- The shaft carries a toy robot's arm in its torso and turns with it. It also forms one side of a slipping joint with a drive lever.
- All x are distances from the robot's middle plane, along the shoulder axis.
- Torso: an outer rib from x 41.6 to 43, bored 11.7. The inner end bears through the lever's nylon hub, in a rib at x 24.
- Lever hub: 5.8 bore, 10.2 outside, from x 20 to 25.4. A spring, 6 inside and 7 long, presses it outward with 25 N against the shaft. A washer-head tapping screw, 2.2 × 6, holds the spring at x 13.
- Arm: two walls, x 43.5 to 45.5 and x 55 to 57, with holes 11.6 across and 9.8 between flats. The arm's halves close round the shaft from front and back.
- A child may pull down 50 N at the hand, x 80. The arm must not come out sideways.
- Yearly need: 200,000.

With 50 N at x 80, the shaft bends over the outer rib with 50 × 37.7 = 1,900 N mm. It is 11.4 across there and steps down to 10.2 further in. Its worst section, where the 10.2 body meets the flange, sees about 18 MPa, which acetal bears easily. Acetal also slides well on the lever's nylon.

A flange 13.6 across lies just inside the outer rib, so the arm cannot be pulled out. Its inner side is a cone, which leads the stress into the body.

Flats 9.6 apart, only where the arm's two walls grip, turn the shaft with the arm and fix it lengthwise.

Inside x 25.4 a 5.6 spigot carries lever and spring, and the step there is the friction face. The end has a pilot hole of 1.75 for the screw.

A solid bar this thick would sink and void in the mould. A 7.2 hollow from the outer end leaves walls of 1.2 to 2.2 mm, apart from the flange. Slides at both ends form the two holes.

The model, in FreeCAD:

```python
"""Arm shaft. It lies along x, counted from the robot's middle plane, with its flats above and below."""

import math
import FreeCAD as App
import Part
from FreeCAD import Vector

RIB_DRAFT = 0.6
LEAD = 0.4  # lead-in chamfers
PILOT_D = 1.75
SLEEVE_D = 10.2
SLEEVE_BORE = 7.2
SLEEVE_STEP = 41.3
SLEEVE_FLANGE_D = 13.6
ARM_FACE = 43.5
ARM_WALL = 2
ARM_RIB = 55
ARM_NECK_D = 11.4
ARM_FLATS = 9.6
LEVER_IN = 20
CLUTCH_X = 25.4
ARM_SPIGOT_D = 5.6
ARM_SPRING_L = 7


def bore(d, mouth, floor):
    """A blind hole along x that narrows toward its floor. It is d across at its mouth."""
    deep = abs(floor - mouth)
    taper = deep * math.tan(math.radians(RIB_DRAFT))
    return Part.makeCone(d / 2, d / 2 - taper, deep, Vector(mouth, 0, 0), Vector(floor - mouth, 0, 0))


SPIGOT_END, SHAFT_END = LEVER_IN - ARM_SPRING_L, ARM_RIB + ARM_WALL + 0.5


def arm_shaft_bores():
    """The pilot hole in its inner end and the hollow from its outer end."""
    return [bore(PILOT_D, SPIGOT_END, CLUTCH_X), bore(SLEEVE_BORE, SHAFT_END, CLUTCH_X + 2)]


spigot, sleeve, flange, neck = (d / 2 for d in (ARM_SPIGOT_D, SLEEVE_D, SLEEVE_FLANGE_D, ARM_NECK_D))
profile = [(SPIGOT_END, 0), (SPIGOT_END, spigot - LEAD), (SPIGOT_END + LEAD, spigot), (CLUTCH_X, spigot),
           (CLUTCH_X, sleeve), (SLEEVE_STEP - 2.4, sleeve), (SLEEVE_STEP - 1.2, flange), (SLEEVE_STEP, flange),
           (SLEEVE_STEP, neck), (SHAFT_END, neck), (SHAFT_END, 0), (SPIGOT_END, 0)]
face = Part.Face(Part.makePolygon([Vector(x, y, 0) for x, y in profile]))
shaft = face.revolve(Vector(0, 0, 0), Vector(1, 0, 0), 360)

for u0, u1 in ((ARM_FACE - 0.2, ARM_FACE + ARM_WALL + 0.2), (ARM_RIB - 0.2, SHAFT_END)):
    for z in (ARM_FLATS / 2, -ARM_FLATS / 2 - 2):
        # wider and, at the shaft's end, longer than the neck
        over = 1 if u1 == SHAFT_END else 0
        shaft = shaft.cut(Part.makeBox(u1 - u0 + over, ARM_NECK_D + 2, 2, Vector(u0, -neck - 1, z)))

for hole in arm_shaft_bores():
    shaft = shaft.cut(hole)

result = shaft
Part.show(result)
```
